- Upright side wall between the two decks at a quadcopter's tail. x runs forward from the craft's centre, z up from the ground.
- Lower deck: top face at z 25.5, 2 thick, slots at x -59 and -36. Upper deck: underside at z 53.5, 1.5 thick, slot at x -57. All slots are 1.6 wide and 6.2 long with round ends. Posts nearby pull the decks together.
- Outer face: a light board on two M2 screws at x -64.5 and -33.5, z 33.5.
- Inner face: a speed controller on foam tape, 24 x 12, centred near x -48, z 33.5. It runs hot and wants air; its solder joints must not short.
- Load: part of a 112 g battery at 20 g.
- The upper deck reaches back to x -79 and wants support there.
- 4,000 a year, same part on both sides.

A flat wall that must insulate and fit both sides is a routed plate: phenolic laminate, 1.5 mm thick. At that thickness it enters the 1.6 mm slots, but with only 0.05 of play, because the corners of the 5 mm tabs meet the slots' round ends. Laminate sheet can run 0.1 or more over its nominal thickness, and would then not go in. Before the plates are made, the slots in both decks must be widened to 1.8 mm, with the centres of their round ends still 4.6 apart; they then take sheet up to 1.75.

It needs no screws of its own. Two tabs below and one above, each 5 mm wide and as long as its deck is thick, locate it, and the posts hold the decks on. A router leaves a round corner at a tab's root, which would keep the deck from seating, so each root has a relief of 1.1 mm radius.

The lower part stays solid up to z 39.5, exactly the tape's upper edge. Above it a window opens the wall for air and saves weight. Two sloping legs remain, about 5.7 and 8.2 mm wide measured level at mid-window.

The rear edge leans back from x -66.3 at the foot to -79.5 at the top, and so carries the upper deck almost to its end.

CAD program (FreeCAD, mm):

```python
"""Tail frame, drawn lying flat: y here is the height z above the ground, and the thickness runs along z."""

import math

import FreeCAD as App
import Part
from FreeCAD import Vector

M2_CLEAR = 2.2
PLATE_T = 1.5
DECK_T = 2
DECK_Z, DECK_GAP = 23.5, 28
DECK_TOP = DECK_Z + DECK_T
UPPER_Z = DECK_TOP + DECK_GAP
TAIL_FOOT = (-66.3, -29)
TAIL_OUTLINE = [(-79.5, UPPER_Z, 0.8), (TAIL_FOOT[0], DECK_TOP, 0), (TAIL_FOOT[1], DECK_TOP, 0), (TAIL_FOOT[1], 39.5, 4), (-44.5, UPPER_Z, 2)]
TAIL_WINDOW = [(-73, 50.5, 1.2), (-66.5, 39.5, 1.2), (-37, 39.5, 1.2), (-49.5, 50.5, 1.2)]
TAB_W = 5
TAB_RELIEF = 1.1
TOP_TABS, FOOT_TABS = (-57,), (-59, -36)  # the standoffs before and behind them draw both decks onto the frames
LIGHT_HOLES = 31
LIGHT_AT = (-49, 33.5)


def outline(corners):
    """A face from corners (x, y, radius)."""
    points = [Vector(x, y, 0) for x, y, _ in corners]
    arcs, starts, ends = [], [], []
    for i, p in enumerate(points):
        r = corners[i][2]
        a = (points[i - 1] - p).normalize()
        b = (points[(i + 1) % len(points)] - p).normalize()
        half = a.getAngle(b) / 2
        start = p + a * (r / math.tan(half))
        end = p + b * (r / math.tan(half))
        if r > 0:
            middle = p + (a + b).normalize() * (r / math.sin(half) - r)
            arcs.append(Part.Arc(start, middle, end).toShape())
        else:
            arcs.append(None)
        starts.append(start)
        ends.append(end)
    edges = []
    for i, arc in enumerate(arcs):
        edges.append(Part.LineSegment(ends[i - 1], starts[i]).toShape())
        if arc:
            edges.append(arc)
    return Part.Face(Part.Wire(edges))


LIGHT_SCREWS = [(LIGHT_AT[0] + i * LIGHT_HOLES / 2, LIGHT_AT[1]) for i in (-1, 1)]

frame = outline(TAIL_OUTLINE).extrude(Vector(0, 0, PLATE_T))
frame = frame.cut(outline(TAIL_WINDOW).extrude(Vector(0, 0, PLATE_T)))

for tabs, z, rise in ((TOP_TABS, UPPER_Z, PLATE_T), (FOOT_TABS, DECK_TOP, -DECK_T)):
    for x in tabs:
        for i in (-1, 1):
            # relief for the cutter at the tab's root
            frame = frame.cut(Part.makeCylinder(TAB_RELIEF, PLATE_T, Vector(x + i * (TAB_W / 2 + TAB_RELIEF), z, 0)))
        frame = frame.fuse(Part.makeBox(TAB_W, abs(rise), PLATE_T, Vector(x - TAB_W / 2, min(z, z + rise), 0)))

for x, y in LIGHT_SCREWS:
    frame = frame.cut(Part.makeCylinder(M2_CLEAR / 2, PLATE_T, Vector(x, y, 0)))

result = frame.removeSplitter()
Part.show(result)
```
